A driverless reach truck carries steel ballast low in its chassis. This part is the floor of the ballast bay.

- The bay lies between two side walls, 976 mm apart, and two bulkheads, 425 mm apart.
- Along the front bulkhead, a bed plate reaches 20 mm into the bay. The floor's underside rests on it.
- Ballast: two steel plates, 870 × 390 × 50 mm each, 266 kg together.
- Two M20 × 120 bolts come down through the stack, 300 mm each side of the centreline and 205 mm from the rear bulkhead's inner face. Nobody can reach under the truck to hold a nut, and no bolt may stick out below.
- Take three times the ballast's weight for jolts.
- The chassis is a welded steel structure. 60 a year.

The ballast weighs 2.6 kN, so the floor must bear 7.8 kN over a 425 mm span. Spread across the 976 mm width, that bends a 20 mm plate to only about 6 MPa. Strength doesn't set the thickness; the bolts do. With no access from below, they need threads in the floor itself. The bolts reach 20 mm past the 100 mm stack, so a 20 mm plate gives one full diameter of thread and ends flush with the bolt tips.

The part is a plain rectangle, 976 × 425 mm, which fills the bay and is welded to the walls, the bulkheads and the bed plate. It is laser-cut from S355, with two holes that are tapped M20 right through. Nothing is bent or milled.

The model, in build123d:

```python
"""Floor plate.

x runs across the truck from its centreline, y forward from the cabinet's rear face, which is 490 mm behind
the rear bulkhead's inner face, and z up from the plate's underside.
"""

from build123d import *

SIDES = (1, -1)  # right, left
HALF = 500  # half the cabinet's width
LEDGE = 8  # the skirt stands out from the cabinet
SKIRT_X = HALF + LEDGE
PLATE = 20
WALL_X = SKIRT_X - PLATE  # inner face of the side walls
BAY_Y = (490, 915)  # counterweight bay, between the bulkheads
WEIGHT_Y = 695
WEIGHT_BOLT_X = 300
CUT = Mode.SUBTRACT


def outline(*corners, mode=Mode.ADD):
    """A polygon in the open sketch; a corner is (u, v) or (u, v, radius)."""
    face = Face(Wire.make_polygon([c[:2] for c in corners]))
    for u, v, radius in (c for c in corners if len(c) == 3):
        face = face.fillet_2d(radius, [face.vertices().sort_by_distance((u, v, 0))[0]])
    add(face if face.normal_at().Z > 0 else -face, mode=mode)


def panel(u0, u1, v0, v1, radius=0, mode=Mode.ADD):
    """A rectangle between its edges."""
    outline(*[(u, v, radius) if radius else (u, v) for u, v in ((u0, v0), (u1, v0), (u1, v1), (u0, v1))], mode=mode)


def discs(d, *spots, mode=Mode.ADD):
    with Locations(*spots):
        Circle(d / 2, mode=mode)


def holes(d, *spots):
    discs(d, *spots, mode=CUT)


with BuildPart() as plate:
    with BuildSketch():
        panel(-WALL_X, WALL_X, *BAY_Y)
        holes(20, *[(s * WEIGHT_BOLT_X, WEIGHT_Y) for s in SIDES])
    extrude(amount=PLATE)

result = plate.part
```
